Between two flat valve plates turns a disc of hardened stainless 420, 11.8 mm across and 2.995 mm thick. This piece surrounds it and sets its running gap. Datum: the disc's axis.

- Gap: 0.004 to 0.006 mm in all, also when the oil warms by 40 K.
- Plates above and below: 18 x 16 mm, x = -8 to 10.
- The lower plate has its own ring groove, 12.2 to 14.7 mm across, which this piece must cover.
- The upper plate is flat; a 13 x 0.8 mm O-ring has to seal that joint.
- Four M2 screws pass at x, y = ±6.25.
- Two 2 mm dowels pass at x = 8.2, y = -3.9 and 3.3. They are fixed in the lower plate and must not bind.
- Oil at 20 bar inside; 1,000 a year.

The gap is this plate's thickness less the disc's, so the plate is kept simple enough to lap on both faces. It is milled from flat bar, ground, lapped to about 3 mm, graded in 0.001 mm steps and paired with a disc.

It is stainless 420 like the disc, so both grow alike. Aluminium would open the gap by 13 x 10⁻⁶ x 3 x 40 = 0.0016 mm, a third of it.

The chamber is 12.2 mm across, 0.2 mm clear all round the disc. The underside stays flat and closes the lower ring's groove. On top, a rebate 14.7 mm across and 0.62 mm deep takes the upper ring with 23% squeeze; oil pressure presses the ring against its outer wall.

One dowel fits a 2.03 mm hole. The other has a slot with 0.15 mm of float each way, pointing at the first, so pitch errors cannot jam the plate.

The part in OpenSCAD (millimetres):

```openscad
// Spacer plate. Middle plate: the disc's chamber, with the upper ring's seat. Its flat underside closes the lower plate's ring groove.

$fn = 96;

M2_CLEAR = 2.2;
LEAD_IN = 0.3;
BODY_L = 18;
BODY_W = 16;
BODY_R = 0.8;
BODY_X = 1;                         // middle of the outline
SPACER_T = 3;
SCREW_PITCH = 12.5;
DOWEL_D = 2;
DOWEL_X = 8.2;
DOWEL_YS = [-3.9, 3.3];             // staggered, so that the spacer plate goes on only one way up
DOWEL_SLIP = 2.03;                  // the dowels are a push fit in the lower plate, and slide in this one
DOWEL_FLOAT = 0.15;                 // each way: the second dowel stands in a slot
DOWEL_MOUTH = DOWEL_D + 2 * LEAD_IN;
CHAMBER_D = 12.2;
RING_SEAT_D = 14.7;
RING_SEAT_DEPTH = 0.62;             // both seats face up; 23 % squeeze, 65 % full
DISC_EDGE = 0.1;
SCREW_Y = SCREW_PITCH / 2;
SCREWS = [for (i = [-1, 1], j = [-1, 1]) [i * SCREW_Y, j * SCREW_Y]];
DOWELS = [for (y = DOWEL_YS) [DOWEL_X, y]];
eps = 0.01;

// What a 90 degree chamfer takes from the mouth of a hole at z = 0.
module countersink(d, mouth) {
    depth = (mouth - d) / 2;
    translate([0, 0, -depth])
        cylinder(h = depth + eps, r1 = d / 2, r2 = mouth / 2 + eps);
}

// What the second dowel's slot and its lead-in take away, downward from z = 0. It points at the first dowel.
module dowel_slot(depth) {
    hull()
        for (y = [-DOWEL_FLOAT, DOWEL_FLOAT])
            translate([0, y, 0])
                countersink(DOWEL_SLIP, DOWEL_MOUTH);
    hull()
        for (y = [-DOWEL_FLOAT, DOWEL_FLOAT])
            translate([0, y, -depth - eps])
                cylinder(h = depth + 2 * eps, d = DOWEL_SLIP);
}

module body_outline() {
    translate([BODY_X, 0])
        offset(r = BODY_R)
            offset(delta = -BODY_R)
                square([BODY_L, BODY_W], center = true);
}

module through_hole(d) {
    translate([0, 0, -eps])
        cylinder(h = SPACER_T + 2 * eps, d = d);
}

difference() {
    linear_extrude(SPACER_T)
        body_outline();

    through_hole(CHAMBER_D);
    translate([0, 0, SPACER_T - RING_SEAT_DEPTH])
        cylinder(h = RING_SEAT_DEPTH + eps, d = RING_SEAT_D);
    for (p = SCREWS)
        translate(p)
            through_hole(M2_CLEAR);
    translate(DOWELS[0])
        through_hole(DOWEL_SLIP);

    for (side = [[SPACER_T, 0], [0, 180]]) {
        translate([DOWELS[0][0], DOWELS[0][1], side[0]])
            rotate([side[1], 0, 0])
                countersink(DOWEL_SLIP, DOWEL_MOUTH);
        translate([DOWELS[1][0], DOWELS[1][1], side[0]])
            rotate([side[1], 0, 0])
                dowel_slot(SPACER_T);
    }
    rotate([180, 0, 0])
        countersink(CHAMBER_D, CHAMBER_D + 2 * DISC_EDGE);
}
```
